Please design the black sign that goes on the lit front of our dispenser's head. The white cover glows from inside; the sign should leave a bright border all round.

The datum is the head's centre. The cover's front face is a keystone: its foot is 51 below centre and 79 wide, the sides lean out 10°, and an arch of 91 radius closes it 51 above centre. Its corners have a 7 mm radius. The outermost 1.7 mm of the face rounds off backwards. A push button passes through the face 2 mm below centre, with a 19 mm barrel and a 26 mm bezel that clamps down on the sign.

The sign is wiped daily with wet cloths and touched by greasy fingers. 1,500 a year.

Black adhesive polycarbonate film, 0.4 mm thick, blocks the light and stands wiping. A steel-rule die cuts it, which suits a plain outline with one hole.

The sign repeats the face's keystone at a smaller size: 97 mm high, about 103 mm across the shoulders, with 3 mm corners. It sits centred on the face, so the bright border there is about 2.5 mm, and at least 2 mm at the corners; the cover's bevel beyond it glows too. The whole film lies on the flat, with 0.8 mm to spare along its edges and 0.3 mm at the foot's two corners. Only 1.5 mm lower, it would run 0.7 mm onto the rounded edge at the foot, which drops 0.08 mm there, and 1 mm onto it at the foot's corners, where the drop is 0.14 mm. Stiff, flat film won't stay down on that curve, and wet cloths can lift it.

The 19.2 mm hole fits the button's barrel. The bezel covers its edge by more than 3 mm all round, so wet cloths can't lift the film there.

The part in FreeCAD (millimetres):

```python
"""Sign decal."""

import math

import FreeCAD as App
import Part
from FreeCAD import Vector

FILM = 0.4  # adhesive label film
HEAD_TOP, HEAD_LOW, HEAD_ARCH, HEAD_FOOT, HEAD_LEAN, HEAD_CORNER = 58, 58, 98, 45.5, 10, 14
DECAL_INSET, DECAL_DROP, BUTTON_DROP = 9.5, 0, 2  # no drop: the film stays off the face's rounded edge
BUTTON_D = 19


def keystone(inset, rise=0, corner=None):
    """The head's outline, an arch over two leaning sides, set in by inset and with the arch raised by rise."""
    lean, low, high = math.radians(HEAD_LEAN), inset - HEAD_LOW, 3 * HEAD_TOP
    foot = HEAD_FOOT - inset / math.cos(lean) + inset * math.tan(lean)
    top = foot + high * math.tan(lean)
    arch = Part.makeCylinder(HEAD_ARCH - inset, FILM, Vector(0, HEAD_TOP + rise - HEAD_ARCH, 0))
    points = [(-foot, low), (foot, low), (top, low + high), (-top, low + high)]
    outline = Part.makePolygon([Vector(x, y, 0) for x, y in points + points[:1]])
    head = Part.Face(outline).extrude(Vector(0, 0, FILM)).common(arch)
    uprights = [e for e in head.Edges if e.BoundBox.ZLength > FILM / 2]
    return head.makeFillet(corner or HEAD_CORNER - inset, uprights)


button = Part.makeCylinder(BUTTON_D / 2 + 0.1, FILM, Vector(0, -BUTTON_DROP, 0))
decal = keystone(DECAL_INSET, corner=3).translated(Vector(0, -DECAL_DROP, 0)).cut(button)

result = decal
Part.show(result)
```
